Each of a robotic hand's four fingers needs a soft gripping pad at its tip, the same for all: 400 a year. The hard fingertip ends in a flat on its palm side, about 26 mm long and 14 mm wide, rounded toward the tip. At the rear, 26 mm from the tip, the flat ends at an upright shoulder about 2.5 mm high. In the flat is a groove 4.2 mm wide, 15.2 mm long and 1.1 mm deep, which starts 6.9 mm from the tip.

The pad is glued on and should carry the finger's rounded shape on without a step. It presses on bottles, pens and other fingers with up to 35 N, and is dragged sideways when an object slips. It must not creep along the flat. Use is indoors, with greasy hands.

The pad has to grip, give and resist skin grease, which suits NBR. Its outer surface follows the finger's own curve. It is thickest near the tip, about 3.8 mm at 9 mm from the end, where a pinch lands, and about 2.5 mm at the rear, where it meets the shoulder with 0.1 mm to spare.

Glue alone would take all the drag, so a key 4 mm wide, 15 mm long and 1 mm high stands on the glued face. It fits the groove with 0.1 mm to spare on each side, places the pad in assembly, and stops it creeping.

The part is pressed in a mould that parts at the glued face. From there the curved body only narrows, so it leaves its cavity freely, and the key lies in the other half. One cavity serves all four fingers, which makes a simple mould worthwhile at 400 a year.

CAD program (CadQuery, mm):

```python
"""Tip pad."""

import math
import cadquery as cq

TIP_PAD_L = 26
TIP_PAD_Y = -3.9
FINGERTIP = [(-53, 8.1, -5.7, 10, 2.9, 2.7), (-41, 8.2, -5.8, 10, 2.9, 2.7), (-30, 8.1, -6.2, 9.4, 2.8, 2.6), (-18, 7.8, -7, 7.6, 2.6, 2.6), (-9, 7.4, -7.7, 5.4, 2.5, 2.6),
             (-4.5, 6.7, -7.6, 3.8, 2.4, 2.5), (-2, 5.4, -6.6, 2.3, 2.3, 2.3), (-0.6, 3.5, -5.1, 0.7, 2.1, 2.1), (0, 1.3, -3.3, -1.1, 2, 2)]


def sin(degrees):
    return math.sin(math.radians(degrees))


def cos(degrees):
    return math.cos(math.radians(degrees))


def section(z, half, y0, y1, n0, n1, mid):
    """A closed curve at height z. n: 2 an ellipse, 3 full, 6 nearly square."""
    points = []
    count = 5
    for quarter, (reach, n) in enumerate([(y0 - mid, n0), (y1 - mid, n1), (y1 - mid, n1), (y0 - mid, n0)]):
        fine = []
        for k in range(201):
            turn = 90 * (quarter - 1 + k / 200)
            u, v = math.copysign(round(abs(cos(turn)), 12) ** (2 / n), cos(turn)), round(abs(sin(turn)), 12) ** (2 / n)
            fine.append(cq.Vector(half * u, mid + reach * v, z))
        run = [0]
        for a, b in zip(fine, fine[1:]):
            run.append(run[-1] + (b - a).Length)
        for s in (run[-1] * k / count for k in range(count)):
            i = sum(r <= s for r in run) - 1
            points.append(fine[i] + (fine[i + 1] - fine[i]) * ((s - run[i]) / (run[i + 1] - run[i])))
    points = points[count:] + points[:count]
    edge = cq.Edge.makeSpline(points, periodic=True, parameters=[float(i) for i in range(len(points) + 1)])
    return cq.Wire.assembleEdges([edge])


def sculpted(rows, count):
    """A smooth solid along z through rows, lofted at even steps on curves that never overshoot them."""
    rows = [(*r, (r[2] + r[3]) / 2) for r in rows]
    steps = [math.hypot(b[0] - a[0], max(abs(v - u) for u, v in zip(a[1:4], b[1:4]))) for a, b in zip(rows, rows[1:])]
    rates = [[(v - u) / h for u, v in zip(a, b)] for a, b, h in zip(rows, rows[1:], steps)]
    slopes = [rates[0], *([2 * p * q / (p + q) if p * q > 0 else 0 for p, q in zip(a, b)] for a, b in zip(rates, rates[1:])), rates[-1]]
    wires = []
    for i in range(count):
        s, k = i * sum(steps) / (count - 1), 0
        while k < len(steps) - 1 and s > steps[k]:
            s, k = s - steps[k], k + 1
        t, h = s / steps[k], steps[k]
        wires.append(section(*[(1 + 2 * t) * (1 - t) ** 2 * a + t * (1 - t) ** 2 * h * p + t * t * (3 - 2 * t) * b + t * t * (t - 1) * h * q
                               for a, b, p, q in zip(rows[k], rows[k + 1], slopes[k], slopes[k + 1])]))
    return cq.Solid.makeLoft(wires)


keep = (
    cq.Workplane("XY", origin=(0, -10, -TIP_PAD_L + 0.1))
    .box(20, TIP_PAD_Y + 10, TIP_PAD_L + 0.9, centered=(True, False, False))
)
pad_key = (
    cq.Workplane("XY", origin=(0, TIP_PAD_Y - 0.5, -TIP_PAD_L + 4))
    .box(4, 1.5, TIP_PAD_L - 11, centered=(True, False, False))
)

result = cq.Workplane(obj=sculpted(FINGERTIP, 30)).intersect(keep).union(pad_key)
```
